At the ends of their travel, a gantry's carriage and its work shuttle run against fixed posts, softened by polyurethane buffers. This part holds one buffer on the moving side. It stands on a steel plate 25 mm thick, and the buffer's axis must be 55 mm above that plate to meet the post. The buffer is 80 mm in diameter, with an M12 stud 18 mm long. In the worst case a buffer takes 620 J within 50 mm, so its force rises to about 25 kN. Seventy-two are needed a year.

Here 25 kN acts 55 mm above the foot, which makes 1.38 kN m. A single upright plate can take that if it is thick enough, and it needs no ribs that would get in the way on a crowded carriage.

I make it 100 mm wide and 25.4 mm thick, in S355. Its rounded corners leave 90 mm at the foot, where the section modulus is 9.7 cm³ and the stress 142 MPa. Half the thickness would quadruple the stress and bring it past the yield strength.

The face is 100 mm square, so the 80 mm buffer lies on metal all round, with 15 mm of air between it and the plate below. The M12 thread goes right through, and its 25 mm leave room for the 18 mm stud. The lug is laser-cut, welded along its foot, tapped and painted.

CAD program (OpenSCAD, mm):

```openscad
// Buffer lug.
// Holds a buffer on the carriage or the shuttle; drawn lying flat, with its foot at y = 0 and y as the height above the plate.

$fn = 96;

T25 = 25.4;
LUG_HOLE = 55;
eps = 0.01;

// Sketch an outline, round its corners and extrude it.
module slab(x0, x1, y0, y1, thickness, radius) {
    linear_extrude(thickness)
        offset(r = radius)
            translate([x0 + radius, y0 + radius])
                square([x1 - x0 - 2 * radius, y1 - y0 - 2 * radius]);
}

module buffer_lug() {
    difference() {
        slab(-50, 50, 0, 100, T25, 5);
        translate([0, LUG_HOLE, -eps])
            cylinder(d = 12, h = T25 + 2 * eps);
    }
}

buffer_lug();
```
